Two small water cylinders in a solar toy push and pull each other through a hose, so each piston needs a seal that works in both directions.

- Bore: 7.6 mm, smooth plastic, with a 0.5 mm lead-in.
- Pressure: up to 5 bar one way; suction of about half a bar the other way.
- Drag: 0.3 N at most when wiped with silicone oil, because the motor has little to spare.
- The piston ends in a knob, 5.2 mm wide and 1.2 mm long, on a neck 3.6 mm wide and 1.5 mm long, in front of a 4.2 mm shoulder. The shoulder stands 1.9 mm out from a guide disc 7.45 mm wide. The seal is fitted there by a child's fingers and must not pull off under suction.
- It works in tap water.
- 200,000 a year.

One lip would seal one way only, so the cap carries two, back to back: pressure tightens one and suction the other. I press it in EPDM of 50 Shore A, which suits both water and silicone oil.

Each lip is 8.2 mm across when free, 0.3 mm a side over the bore. It is 1.9 mm long and tapers from 0.85 to about 0.6 mm, so that it bends instead of jamming. I estimate 0.25 N of drag when oiled and without pressure, still to be tested. Half a bar presses the lip on the bore with some 0.9 N more and adds about 0.15 N of drag, so at work the cap drags 0.4 N and misses the 0.3 N. The lips must come down to 7.9 mm across, 0.15 mm a side over the bore: half the squeeze leaves about 0.13 N without pressure, and 0.28 N at work. Both the drag and the seal of these lighter lips are still to be tested. The band between the lips is 7.1 mm wide and doesn't touch the bore.

The closed pocket inside copies the knob. Its 3.6 mm neck stretches by 44 % to go over, which fingers can manage. To let the knob out again, the neck must open by 0.8 mm a side, which swells the band by nearly 0.5 mm a side. Inside the cylinder the band has only 0.25 mm to grow, so suction can't draw the cap off.

The mould parts at the edges of both lips. Its middle plate comes off first, over the front lip, which folds inward; then the band is free to stretch, and the rubber strips off the core.

The model, in FreeCAD:

```python
"""Seal cap. Two tapered lips back to back: pressure tightens the one and suction the other. In 50 Shore A they press on the bore with 1.4 N together; oiled and without pressure, they drag an estimated 0.25 N."""

import FreeCAD as App
import Part
from FreeCAD import Vector

CAP_L = 7.4
CAP_BAND_D = 7.1
LIP_D, LIP_L, LIP_ROOT_T, LIP_TIP_T, LIP_EDGE = 8.2, 1.9, 0.85, 0.6, 0.12
KNOB_D, KNOB_NECK_D, KNOB_NECK_L, KNOB_L = 5.2, 3.6, 1.5, 2.7  # the bore keeps the cap from spreading over the knob, so suction can't pull it off


def turned(profile):
    """A profile (radius, z) revolved about Z."""
    points = [Vector(r, 0, z) for r, z in profile]
    face = Part.Face(Part.makePolygon(points + points[:1]))
    return face.revolve(Vector(0, 0, 0), Vector(0, 0, 1), 360)


band, edge, neck, knob = CAP_BAND_D / 2, LIP_D / 2, LIP_L + KNOB_NECK_L - 0.05, LIP_L + KNOB_L + 0.05
lip = [(band - LIP_ROOT_T, LIP_L), (edge - 0.05 - LIP_TIP_T, 0), (edge - 0.05, 0), (edge, LIP_EDGE), (band, LIP_L)]
cap = turned([(KNOB_NECK_D / 2, LIP_L), *lip, *[(r, CAP_L - z) for r, z in lip[::-1]], (0, CAP_L - LIP_L),
              (0, knob), (KNOB_NECK_D / 2, knob), (KNOB_D / 2 + 0.05, neck + 0.5), (KNOB_D / 2 + 0.05, neck), (KNOB_NECK_D / 2, neck)])

result = cap
Part.show(result)
```
